- Job: the middle tube of a three-part telescopic boom. It slides in the outer tube and guides the inner one.
- Datum: its tail end, which a plate closes. The mouth is 2,580 mm away.
- Outer tube: 150 x 210 mm inside. Inner tube: 80 x 120 mm outside. Slide pads need 12 mm or more in every gap.
- Pads on its outside: centred 105 mm from the tail, on all four walls, three M5 screws each, 40 mm apart.
- Pads on its inside: centred 80 mm from the mouth, on all four walls, three M8 screws each, 40 mm apart, put in from outside.
- The inner tube's top pad must be greased when drawn in. Its lands are then 205 mm from the tail, 20 mm to each side.
- Fully out, support is 970 mm from the tail, and 4.4 kN acts 2,341 mm beyond the mouth.
- Rain gets in. 120 a year.

Two gaps decide the size. Stock tube of 160 x 120 x 5 leaves 15 mm round the inner tube. Toward the outer tube it leaves 15 mm at the sides and 25 mm above and below.

Fully out, 4.4 kN acts 3,951 mm beyond the support. That gives 17.4 kN m on 120 cm³, or 145 MPa, plus the tubes' own weight. S355 yields at 355 MPa. The tube has no holes at that point.

It is sawn to length and drilled, with its weld seam in the roof. The bead inside is ground flush for 140 mm from the mouth, so that the top pad there lies flat; the inner tube's top pad runs with a land on each side of it. Near the tail go M5 holes for the outside pads. At the mouth there are 9 mm clearance holes, so that the inside pads can be screwed from outside with the boom assembled. Two 10 mm holes in the roof take grease nipples over the inner pad's lands.

A raised boom collects rain at its closed tail, so a 12 mm drain goes through the floor, 15 mm from that end.

CAD program (build123d, mm):

```python
"""Middle section. Its tail end, the brief's datum, is at y = 600 and its mouth at y = -1980; z is up. FLY_Y is the inner tube, drawn in."""

from build123d import *

CLEAR = {3: 3.4, 4: 4.5, 5: 5.5, 6: 6.6, 8: 9, 10: 11, 12: 13.5, 16: 17.5}  # clearance holes, ISO 273
MIDDLE = (120, 160, 5)
MIDDLE_Y = (-1980, 600)
FLY_Y = (-2010, 520)
BOOM_DRAIN, BOOM_DRAIN_IN = 12, 15  # in the floor of each section whose tail is closed, and from that tail
PAD_SCREWS = (-40, 0, 40)
PAD_IN = 80
TAIL_PAD_IN = 105
PAD_GREASE = 20
NIPPLE_XS = (-20, 20)
AXES = {"X": Axis.X, "Y": Axis.Y, "Z": Axis.Z}
CUT = Mode.SUBTRACT


def sketch_plane(axis, span):
    return {"X": Plane.YZ.offset(span[0]), "Y": Plane.XZ.offset(-span[0]), "Z": Plane.XY.offset(span[0])}[axis]


def pull(sketch, axis, span, mode):
    extrude(sketch, amount=span[1] - span[0], dir=AXES[axis].direction, mode=mode)


def pads(axis, span, size, centres=((0, 0),), r=0, mode=Mode.ADD):
    """Rectangles with round corners, extruded."""
    with BuildSketch(sketch_plane(axis, span)) as sketch:
        with Locations(*centres):
            RectangleRounded(*size, r) if r else Rectangle(*size)
    pull(sketch.sketch, axis, span, mode)


def rounds(axis, span, d, centres=((0, 0),), mode=Mode.ADD):
    with BuildSketch(sketch_plane(axis, span)) as sketch:
        with Locations(*centres):
            Circle(d / 2)
    pull(sketch.sketch, axis, span, mode)


def holes(axis, d, centres=((0, 0),), span=(-4000, 4000)):
    rounds(axis, span, d, centres, CUT)


def windows(axis, size, centres=((0, 0),), r=0, span=(-4000, 4000)):
    pads(axis, span, size, centres, r, CUT)


def box_section(axis, span, section):
    """Cold-formed hollow section, EN 10219: the corners' outside radius is two walls."""
    w, h, wall = section
    pads(axis, span, (w, h), r=2 * wall)
    windows(axis, (w - 2 * wall, h - 2 * wall), r=wall)


def pad_holes(m, y):
    """The screws of a slide pad in each of a section's four walls."""
    holes("Z", m, [(0, y + k) for k in PAD_SCREWS])
    holes("X", m, [(y + k, 0) for k in PAD_SCREWS])


NIPPLE_YS = [tail - TAIL_PAD_IN - PAD_GREASE for tail in (MIDDLE_Y[1], FLY_Y[1])]  # over the upper tail pads, with the boom drawn in

with BuildPart() as part:
    box_section("Y", MIDDLE_Y, MIDDLE)
    pad_holes(CLEAR[8], MIDDLE_Y[0] + PAD_IN)
    holes("Z", 10, [(x, NIPPLE_YS[1]) for x in NIPPLE_XS], (0, MIDDLE[1]))
    pad_holes(5, MIDDLE_Y[1] - TAIL_PAD_IN)
    holes("Z", BOOM_DRAIN, [(0, MIDDLE_Y[1] - BOOM_DRAIN_IN)], (-MIDDLE[1], 0))

result = part.part
```
